Please close the service opening in the end of an arm's shoulder housing. It keeps rain, dust and fingers away from cables and screw heads, and comes off when the arm is removed.

The wall is flat, 136 mm wide and 126 high, with 30 mm bevels at its top corners. From the middle of its bottom edge, the opening is an upright slot 70 mm wide with round ends, from 15 to 117 mm up. The wall has M3 threads at 50 mm either side of the middle, 20, 54 and 88 mm up, and at 30 mm either side, 112 mm up.

Stay inside the wall's outline, since sheets end flush with it all round. There's no load beyond knocks. Volume is 20 a year.

A flat cover is enough, so I cut it by laser from 2 mm 5052-H32, tumble it to take off the sharp edges and anodise it black.

It is 116 mm wide and runs from 12 to 120 mm up the wall. That laps the opening by 3 mm at top and bottom, where the slot nearly fills the wall, and by 23 mm at the sides. The 3 mm laps are narrow, so the cover wants a bead of sealant there.

The top corners are bevelled by 24 mm to follow the wall, and the cover stays at least 6 mm inside the wall's edges, clear of the sheets. All corners have a 3 mm radius.

Eight 3.4 mm holes match the threads. Each centre is at least 8 mm from the cover's edge, so the screw heads bear fully.

The model, in build123d:

```python
"""Shoulder hatch."""

from build123d import *

SIDES = (-1, 1)
CLEAR = {3: 3.4, 4: 4.5, 5: 5.5, 6: 6.6, 8: 9}  # clearance holes, ISO 273
TOWER_HALF = 68
TOWER_H = 126
TOWER_BEVEL = 30
HATCH_PLATE_SCREWS = [(s * y, z) for y, z in ((50, 20), (50, 54), (50, 88), (30, 112)) for s in SIDES]
SKIN_T = 2
ADD, CUT = Mode.ADD, Mode.SUBTRACT
FROM_BASE = (Align.CENTER, Align.CENTER, Align.MIN)


def facing(origin, way, across=None):
    """A place whose z points along way."""
    return Location(Plane(origin, x_dir=across or ((0, 1, 0) if way[0] else (1, 0, 0)), z_dir=way))


def spots(points, at, way=1, axis="z"):
    """Places on a face square to an axis; points hold the other two coordinates."""
    k = "xyz".index(axis)
    return [facing((*p[:k], at, *p[k:]), tuple(way * (i == k) for i in range(3))) for p in points]


def rod(d, points, start, end, axis="z", mode=ADD):
    with Locations(*spots(points, min(start, end), 1, axis)):
        Cylinder(d / 2, abs(end - start), align=FROM_BASE, mode=mode)


def drill(d, points, start, end, axis="z"):
    rod(d, points, start, end, axis, CUT)


def bevelled(half, low, high, bevel):
    return [(half, low), (half, high - bevel), (half - bevel, high), (bevel - half, high), (-half, high - bevel), (-half, low)]


with BuildPart() as piece:
    with BuildSketch():
        Polygon(*bevelled(TOWER_HALF - 10, 12, TOWER_H - 6, TOWER_BEVEL - 6), align=None)
        fillet(vertices(), 3)
    extrude(amount=SKIN_T)
    drill(CLEAR[3], HATCH_PLATE_SCREWS, 0, SKIN_T)

result = piece.part
```
